- Two of these pins line up a pod's door with the port door that carries it away. Each also brings suction to the cup around it.
- Datum: the port door's front face is z = 0, with the pod at +z.
- Pod side: the sockets take pins 9 mm across that stand 11 mm proud.
- Port door: aluminium, 12 mm thick. Each pin has a 6.00 mm through hole in the floor of a recess 55 mm wide and 4 mm deep.
- Suction cup: lies in the recess, with a 9.2 mm centre hole. Its hub ends at z = -1 mm, and suction must arrive in front of the hub.
- A 4 mm polyurethane suction hose with a 2.5 mm bore comes to the pin from behind the door.
- Load: the pod's door weighs less than the whole 9 kg pod. Allow 88 N sideways on one pin, at its tip.
- Filtered air, wafers close by.
- Needed: 200 a year.

One turned pin does both jobs, locating and suction. It is 304 stainless steel, which needs no coating near the wafers.

The head is 9 mm across and runs from the recess floor to 11 mm proud, with a 2.5 mm radius at the tip to lead it into the pod's socket. Behind it an 8 mm long shank of 6.03 mm is pressed into the 6.00 mm hole until the head's shoulder meets the recess floor. That sets the height without a screw. A square leading edge, 0.03 mm wider than the hole, would start crooked and shave chips off the aluminium. So that edge has a chamfer of 0.5 mm at 45°, and the shank enters at 5.03 mm.

A 2.4 mm bore comes up from the tail and stops at z = 2 mm. A 1.5 mm cross hole at z = 0 lets the suction out just above the cup's hub. The tail, 4 mm across and 8 mm long, stands out behind the door for the hose. The hose doesn't go straight onto it: its 2.5 mm bore would have to stretch by 60%. A sleeve of soft silicone tube, 3 mm bore, 1 mm wall and 16 mm long, joins them end to end, half of it on the tail and half on the hose. It stretches by a third, and goes on once the pin is in the door.

The weakest section is the bored shank at the shoulder, 15 mm from the tip: 88 N × 15 mm / 21.0 mm³ = 63 MPa, well below the steel's yield of about 200 MPa.

CAD program (FreeCAD, mm):

```python
"""Door pin."""

import FreeCAD as App
import Part
from FreeCAD import Vector

RIGHT = Vector(1, 0, 0)
PRESS = 0.03
DOOR_T = 12
BARB_L = 8
LEAD = 0.4
SHANK_LEAD = 0.5  # starts the press fit straight


def disc(d, z0, z1):
    return Part.makeCylinder(d / 2, z1 - z0, Vector(0, 0, z0))


def rod(d, start, way, length):
    return Part.makeCylinder(d / 2, length, start, way)


# Port door pin, 9 across and 11 proud; its tail takes the hose for the cup's suction, by a soft sleeve over both.
tail = -DOOR_T - BARB_L
head = disc(9, -4, 11)
head = head.makeFillet(2.5, [e for e in head.Edges if e.CenterOfMass.z > 10.99])
tip = Part.makeCone(4 / 2 - LEAD, 4 / 2, LEAD, Vector(0, 0, tail))
barb = disc(4, tail + LEAD, -DOOR_T)
shank = disc(6 + PRESS, -DOOR_T, -4)
shank = shank.makeChamfer(SHANK_LEAD, [e for e in shank.Edges if e.CenterOfMass.z < 0.01 - DOOR_T])

piece = head.multiFuse([shank, barb, tip]).removeSplitter()
piece = piece.cut(disc(2.4, tail, 2))
piece = piece.cut(rod(1.5, Vector(-5, 0, 0), RIGHT, 10))

result = piece
Part.show(result)
```
